On an outdoor machine two body covers meet with a 2 mm gap, and this part must cover it and hold both edges down on the rib behind; the same piece must also hold the rear edge of a cover whose neighbour starts 32.5 mm behind the screws. The covers' outer face runs from 542 mm out at deck level, through 516 out at 495 high, to 400 out at 651 high and then level, with 20 mm corners; a deck skirt ends 45 mm above the deck, and a hose opening in the roof reaches 190 mm from the centre. Tapped M6 holes wait at heights of 100 and 400 mm and on the roof 260 mm out, 15 mm ahead of the gap, where the front cover stands 0.6 mm proud; 120 a year, for both sides of the machine.

A strip that follows the covers can clamp along its whole length with only three screws. I cut it from 1.9 mm DC01 and bend it twice, to the covers' own 20 mm corner radius, so it lies flat on both sides of each bend. Thin sheet pulls down onto the cover under its screws where a thick bar would bridge it.

It is 60 mm wide. With the screws 15 mm from the gap, 13 mm still laps over the far cover, and at the other place the strap ends 2.5 mm before the neighbour. The lower end stops 2 mm above the skirt, and the upper end 200 mm from the centre, short of the hose opening.

The holes are 8 mm for M6 button screws. That 1 mm of play all round lets one strap sit flush or 0.6 mm further out, so every joint takes the same piece. But where it sits further out, it rests on the proud front cover alone: it stands 0.6 mm clear of the far cover, and 0.8 on the slope, and by itself wouldn't hold that edge down. So at the gap a self-adhesive strip of soft closed-cell EPDM foam, 1 mm thick, 10 wide and as long as the strap, is stuck along the far cover's edge, under the 13 mm lap, before the strap goes on. It is thicker than either clearance, so the strap presses the edge down through it. The other place needs no foam, and the strap itself is the same at both. It is symmetrical about its middle line and fits either side of the machine.

The part in FreeCAD (millimetres):

```python
"""Cover strap, as it lies on the left side: x runs outward from the machine's centre, y up from the ground, z forward from the screws.

The deck, from which the brief counts its heights, is at y = FLOOR, 784.7.
"""

import math
import FreeCAD as App
import Part
from FreeCAD import Vector

T2 = 1.9
T13 = 12.7
DECK_Z = 772
FLOOR = DECK_Z + T13
COVER_HALF = 542
SKIRT_H = 58
LEAN = 3
COVER_R = 20
ROOF_Z, ROOF_HALF, SHOULDER = 1436, 400, (130, 175)
STRAP_W = 60  # at the gap its rear 13 press on a foam strip, 1 thick and 10 wide, stuck to the far cover's edge
STRAP_SCREW_ZS, STRAP_SCREW_X = (885, 1185), 260


def rim(points, radii):
    """Lines and arcs through the corners, closed."""
    turns = []
    for k, (here, radius) in enumerate(zip(points, radii)):
        if not radius:
            turns.append((here, None, here))
            continue
        back = (points[k - 1] - here).normalize()
        on = (points[(k + 1) % len(points)] - here).normalize()
        half = math.acos(back.dot(on)) / 2
        run = radius / math.tan(half)
        middle = here + (back + on).normalize() * (radius / math.sin(half) - radius)
        turns.append((here + back * run, middle, here + on * run))
    edges = []
    for k, (start, middle, end) in enumerate(turns):
        if middle is not None:
            edges.append(Part.Arc(start, middle, end).toShape())
        edges.append(Part.LineSegment(end, turns[(k + 1) % len(turns)][0]).toShape())
    return Part.Wire(edges)


def beside(path, distance):
    """The corners of an open path, moved to its left."""
    lefts = [Vector(0, 0, 1).cross(b - a).normalize() for a, b in zip(path, path[1:])]
    return [p + (a + b) * (distance / (1 + a.dot(b))) for p, a, b in zip(path, [lefts[0], *lefts], [*lefts, lefts[-1]])]


def fold(path, thickness, radius):
    """The section of a bent sheet that lies to the left of path, whose bends all turn left."""
    bends = len(path) - 2
    under = [0] + [radius + thickness] * bends + [0]
    over = [0] + [radius] * bends + [0]
    return Part.Face(rim(path + beside(path, thickness)[::-1], under + over))


def drill(d, start, end):
    return Part.makeCylinder(d / 2, (end - start).Length, start, end - start)


def flank(z):
    """The point of the covers' leaning side at that height."""
    return Vector(COVER_HALF - (z - FLOOR) * math.tan(math.radians(LEAN)), z, 0)


EAVE_Z = (ROOF_HALF + ROOF_Z * SHOULDER[0] / SHOULDER[1] - flank(0).x) / (SHOULDER[0] / SHOULDER[1] - math.tan(math.radians(LEAN)))


def arch(foot, end, inset=0):
    """Half of the covers' section, from the height foot to the width end."""
    return beside([flank(foot), flank(EAVE_Z), Vector(ROOF_HALF, ROOF_Z, 0), Vector(end, ROOF_Z, 0)], inset)


STRAP_PATH = arch(DECK_Z + SKIRT_H + 2, 200, -T2)
OUTWARD = Vector(math.cos(math.radians(LEAN)), math.sin(math.radians(LEAN)), 0)


def strap_holes(d):
    """Through the side and the roof of a piece that is drawn across the robot."""
    holes = [drill(d, flank(z) + OUTWARD * 5, flank(z) - OUTWARD * 15) for z in STRAP_SCREW_ZS]
    holes.append(drill(d, Vector(STRAP_SCREW_X, ROOF_Z + 5, 0), Vector(STRAP_SCREW_X, ROOF_Z - 15, 0)))
    return holes


section = fold(STRAP_PATH, T2, COVER_R)
section.translate(Vector(0, 0, -STRAP_W / 2))
strap = section.extrude(Vector(0, 0, STRAP_W))
strap = strap.cut(strap_holes(8))

result = strap
Part.show(result)
```
